A wafer pre-aligner of 5.1 kg, which must stay under 6 kg, stands on this plate over a deck opening of 256 x 132 mm; we need 400 a year, no larger than 310 x 155 mm. From the opening's centre (x lengthwise, y across), the deck has M4 threads at x ±135, y ±56 and at x 135, y ±43.5, and two uprights with M4 threads at x ±118.5, y ±15 stand on top. Below, a connector panel of 131 x 130 x 2.5 mm at x -61 and a hatch of 62 x 76 x 1.5 mm at x 80.5 lie flush, on M3 screws spaced 118 x 88 and 40 x 62, with 101 x 124 and 54 x 52 mm open behind them; on top, M3 screws hold a board carrier at (12.5, -56), (25.5, -56), (104.5, -56) and (104.5, -46).

The plate has to bridge the deck opening, carry two uprights and let two flush plates in from below. I make it 280 x 137 mm, which overlaps the opening by 12 mm at each end and 2.5 mm along each side.

It is milled from 6061 and anodised. Its volume is about 122 cm³, so steel would add 122 x 5.15 = 630 g to a unit with 900 g to spare.

The panel sets the thickness. Its recess is 2.5 mm deep and runs under one upright, whose countersunk M4 heads must end flush with the recess's floor. In 6 mm, 3.5 mm remain there and the head's cone takes 2.5. A 5 mm plate would leave almost nothing under the head.

Both recesses are 0.5 mm larger all round than their plates. The M3 holes are tapped right through: 3.5 mm of thread at the panel, 4.5 at the hatch and up to 6 at the board carrier. The six deck holes are 4.5 mm.

CAD program (CadQuery, mm):

```python
"""Base plate."""

import cadquery as cq

NZ = (0, 0, -1)
CLEAR = {2.5: 2.9, 3: 3.4, 4: 4.5}
SUNK_HEAD = 2.24  # ISO 10642: the head's diameter over the thread's
BASE_L, BASE_T, BASE_R = 280, 6, 2
BODY_W = 137
DECK_HOLE_X, DECK_HOLE_Y, DECK_INNER_Y = 135, 56, 43.5
DECK_HOLES = [(x, s * y) for s in (-1, 1) for x, y in ((-DECK_HOLE_X, DECK_HOLE_Y), (DECK_HOLE_X, DECK_HOLE_Y), (DECK_HOLE_X, DECK_INNER_Y))]
FRAME_SCREW_X, FRAME_SCREW_Y = 118.5, 15
PLATE_T, PLATE_R, PLATE_GAP = 2.5, 6, 0.5
PANEL_X, PANEL_L, PANEL_W = -61, 131, 130
PANEL_SCREWS = (118, 88)
BASE_SCREWS = [(x, s * FRAME_SCREW_Y, z) for x, z in ((-FRAME_SCREW_X, PLATE_T), (FRAME_SCREW_X, 0)) for s in (-1, 1)]
PANEL_OPENING = (101, 124)
HATCH_X, HATCH_L, HATCH_W, HATCH_T = 80.5, 62, 76, 1.5
HATCH_SCREWS, CORNER_SINK_D = (40, 62), 5.4
HATCH_OPENING = (54, 52)
CARRIER_FOOT_SCREWS = [(12.5, -56), (25.5, -56), (104.5, -56), (104.5, -46)]


def corners(pitches, x=0, y=0):
    """The four corners of a rectangular pattern about x, y."""
    return [(x + i * pitches[0] / 2, y + j * pitches[1] / 2) for j in (-1, 1) for i in (-1, 1)]


def rounded_plate(x, long, wide, thick, r):
    """A plate with rounded corners, standing on z = 0 and centred on x."""
    return cq.Workplane("XY").center(x, 0).rect(long, wide).extrude(thick).edges("|Z").fillet(r)


plate = rounded_plate(0, BASE_L, BODY_W, BASE_T, BASE_R)
for x, opening in ((PANEL_X, PANEL_OPENING), (HATCH_X, HATCH_OPENING)):
    plate = plate.cut(rounded_plate(x, *opening, BASE_T, PLATE_R))
for x, long, wide, deep in ((PANEL_X, PANEL_L, PANEL_W, PLATE_T), (HATCH_X, HATCH_L, HATCH_W, HATCH_T)):
    # panel and hatch lie flush
    plate = plate.cut(rounded_plate(x, long + 2 * PLATE_GAP, wide + 2 * PLATE_GAP, deep, PLATE_R + PLATE_GAP))

top = cq.Workplane("XY", origin=(0, 0, BASE_T))
plate = plate.copyWorkplane(top).pushPoints(DECK_HOLES).hole(CLEAR[4], BASE_T)
plate = (
    plate.copyWorkplane(top)
    .pushPoints(corners(PANEL_SCREWS, PANEL_X) + corners(HATCH_SCREWS, HATCH_X) + CARRIER_FOOT_SCREWS)
    .hole(3, BASE_T)  # M3
)

# The clearance holes and seats of the ISO 10642 screws
for at in BASE_SCREWS:
    below = cq.Workplane(cq.Plane(origin=at, xDir=(1, 0, 0), normal=NZ))
    plate = plate.copyWorkplane(below).cskHole(CLEAR[4], SUNK_HEAD * 4, 90, BASE_T)

# the corner hole's mouth is countersunk
plate = plate.cut(
    cq.Workplane(obj=cq.Solid.makeCone(CORNER_SINK_D / 2, 0, CORNER_SINK_D / 2)).translate((*CARRIER_FOOT_SCREWS[2], 0))
)

result = plate
```
